A crank compresses the closing spring of a breaker mechanism. This piece joins the spring to the crank's pin and carries the rod that keeps the spring straight.

Measure from the pin's axis along the spring:
- The pin is 12 mm thick and takes a needle bearing HK1212 (12 × 18 × 12 mm). Between its shoulder and its circlip 12.3 mm are free.
- The spring starts at 16 mm. It is 34 mm outside and 22 mm inside.
- A 12 mm rod on the spring's axis starts at 22 mm and ends at 122 mm, where it slides in a guide tube. With the spring charged, that tube comes to 45 mm.
- The cam shaft's end on one side and the tank wall on the other are each 18.5 mm from the spring's axis.

The spring presses with 690 to 2,015 N. The pin makes one turn in the eye per cycle, half of it at a blow as the breaker closes. 2,000 pieces a year, greased, indoors.

Everything here except the pin's bearing lies on the spring's axis, so the piece is turned from C45 and only the eye is milled; then it is zinc plated.

The spring stands on a flange 33 mm across, which passes the shaft's end and the tank wall with 2 mm to spare. A 21 mm spigot centres the spring with 0.5 mm of play all round. It ends at 40 mm, 5 mm short of the guide tube when the spring is charged.

The rod is pressed 18 mm deep into the spigot, leaving a 4.5 mm wall. Spigot and rod seat are turned in one holding, so that rod and spring line up.

The 28 mm head is milled to two flats 12 mm apart, which leaves 0.3 mm of play on the pin. The needle cup is pressed into a 17.98 mm bore. At full load it bears on the steel with 2,015 N / (18 × 12 mm) = 9 MPa.

The part in CadQuery (millimetres):

```python
"""Spring eye. z runs from the crank pin along the spring, which stands on its flange; the strut's rod is pressed into its spigot."""

import math
import cadquery as cq

HOUSING = 0.02
EYE_NEEDLES = (12, 18, 12)
EYE_CUP_SEAT = EYE_NEEDLES[1] - HOUSING
EYE_FLANGE, EYE_SEAT, EYE_END = 12, 16, 40  # from the crank pin
EYE_HEAD, STRUT_D, STRUT_ROD, STRUT_ROD_SEAT = 28, 21, (12, 100), 18  # the strut carries the spring
DRILL_POINT = 140


def turned(*points):
    """Half section (radius, z), revolved about z."""
    return cq.Workplane("XZ").polyline(points).close().revolve(360, (0, 0, 0), (0, 1, 0))


def strut_eye(body, bore, width, end):
    """Two flats up to z = end, and the bore through them along y."""
    flats = (
        cq.Workplane("XY", origin=(0, 0, end))
        .pushPoints([(0, width / 2 + 10), (0, -width / 2 - 10)])
        .rect(40, 20)
        .extrude(-(end + 20))
    )
    pin = cq.Workplane("XZ").circle(bore / 2).extrude(width, both=True)
    return body.cut(flats).cut(pin)


# Turned piece, both ends chamfered
edge = 1.5
eye = turned(
    (0, -13),
    (EYE_HEAD / 2 - edge, -13),
    (EYE_HEAD / 2, -13 + edge),
    (EYE_HEAD / 2, EYE_FLANGE),
    (33 / 2, EYE_FLANGE),
    (33 / 2, EYE_SEAT),
    (STRUT_D / 2, EYE_SEAT),
    (STRUT_D / 2, EYE_END - edge),
    (STRUT_D / 2 - edge, EYE_END),
    (0, EYE_END),
)
eye = strut_eye(eye, EYE_CUP_SEAT, EYE_NEEDLES[2], EYE_FLANGE)

# Blind hole for the rod: chamfer at the mouth, seat, relief, then the drill's point
rod_r = STRUT_ROD[0] / 2
drill_r = rod_r - 0.1
seat_z = EYE_END - STRUT_ROD_SEAT
drill_z = seat_z - 2
tip = drill_z - drill_r / math.tan(math.radians(DRILL_POINT / 2))
rod_hole = turned(
    (0, EYE_END),
    (rod_r + 0.3, EYE_END),
    (rod_r, EYE_END - 0.3),
    (rod_r, seat_z),
    (drill_r, seat_z),
    (drill_r, drill_z),
    (0, tip),
)

result = eye.cut(rod_hole)
```
